A plunger switch must sense the finger of a sliding cover inside a power box, with nothing to adjust. Design what holds it.

Datum: midpoint of two M3 screws, 10 mm apart on a level line, on the inner face of the front; x right, y back, z up.

The finger comes through the front at x 14.8 to 16 and reaches y 17.5. With the cover down it fills z -15.5 to -9.5, and it rises 20 mm from there. The switch snaps down into an 11.2 x 15.2 mm opening in 1.2 mm sheet. Its bezel is 13 x 17 x 1.5 mm. The 8 mm square plunger must stand 4.5 mm above the bezel when the finger holds it.

Keep clear of a breaker left of x 9.5 and below z -5.7, an 8 mm screw head at (0, 10), and a cord bushing from x 31. The switch spring pushes with 2 N. 2,000 a year.

The switch's height settles everything: finger edge at -15.5, less 4.5 of plunger and 1.5 of bezel, puts the shelf's top face at z -21.5. Made to that size, the bracket needs no setting.

It is 1.2 mm galvanised steel, as the switch's snaps require, laser-cut and bent once. A 2 N spring asks for nothing stiffer. It stays unpainted, being out of sight.

A foot 10 mm high takes the two screws. It ends 0.7 mm above the breaker and 1 mm below the neighbouring screw head. The upright starts at x 10.3, just right of the breaker, and ends at x 26, short of the bushing.

The opening is centred at x 17.5, y 14. There the plunger lies under the finger and the bezel clears the breaker. The finger passes the upright through a 4 x 29 mm slot, 1.4 mm clear each side and 1.5 mm at either end of its travel. The slot is closed above, so the upright stays one piece.

The part in OpenSCAD (millimetres):

```openscad
// Detector bracket.

$fn = 96;

T = 1.2;
MID = T / 2;
M3_HOLE = 3.4;
COVER_X = 322.5;
COVER_W = 32;
COVER_FLANGE_END = 50.5;
STROKE = 20;
BRACKET_Z = 66;
STANDOFFS = [for (x = [-5, 5]) [x, BRACKET_Z]];
FINGER_H = 6;
FINGER_SLOT = [3.2, FINGER_H + STROKE + 3];
FINGER_SLOT_AT = [COVER_X + COVER_W / 2 - MID, COVER_FLANGE_END + (FINGER_H + STROKE) / 2];
SWITCH_W = 11;
SWITCH_L = 15;
BEZEL_T = 1.5;
SWITCH_HOLE = [SWITCH_W + 0.2, SWITCH_L + 0.2];
PLUNGER_OUT = 4.5;
// from the bracket's screws
SWITCH_X = 17.5;
SWITCH_Y = 14;
SWITCH_Z = COVER_FLANGE_END - PLUNGER_OUT - BEZEL_T - BRACKET_Z;
BRACKET_LEFT = -10;
BRACKET_H = 10;
BRACKET_TOP = 15;
SHELF_LEFT = 10.3;
SHELF_RIGHT = 26;
SHELF_D = 25;
BRACKET_SLOT = [4, FINGER_SLOT[1]];
BRACKET_SLOT_AT = [FINGER_SLOT_AT[0] - COVER_X, FINGER_SLOT_AT[1] - BRACKET_Z];

eps = 0.01;

function arc(c, r, from, to) =
    let (n = ceil($fn * abs(to - from) / 360))
    [for (i = [0:n]) let (a = from + (to - from) * i / n) c + r * [cos(a), sin(a)]];

// upright, and the shelf for the switch
module bracket() {
    bend = [2 * T, SWITCH_Z + T];
    translate([SHELF_LEFT, 0, 0])
        rotate([90, 0, 90])
            linear_extrude(SHELF_RIGHT - SHELF_LEFT)
                polygon(concat(
                    [[0, BRACKET_TOP]],
                    arc(bend, 2 * T, 180, 270),
                    [[SHELF_D, SWITCH_Z - T], [SHELF_D, SWITCH_Z]],
                    arc(bend, T, 270, 180),
                    [[T, BRACKET_TOP]]
                ));
}

module plate() {
    translate([0, T, 0])
        rotate([90, 0, 0])
            linear_extrude(T)
                difference() {
                    translate([BRACKET_LEFT, -BRACKET_H / 2])
                        square([SHELF_LEFT - BRACKET_LEFT + eps, BRACKET_H]);
                    for (s = STANDOFFS)
                        translate([s[0], 0])
                            circle(d = M3_HOLE);
                }
}

module slot() {
    translate([BRACKET_SLOT_AT[0], T / 2, BRACKET_SLOT_AT[1]])
        cube([BRACKET_SLOT[0], T + 2 * eps, BRACKET_SLOT[1]], center = true);
}

module switch_hole() {
    translate([SWITCH_X, SWITCH_Y, SWITCH_Z - T / 2])
        cube([SWITCH_HOLE[0], SWITCH_HOLE[1], T + 2 * eps], center = true);
}

difference() {
    union() {
        bracket();
        plate();
    }
    slot();
    switch_hole();
}
```
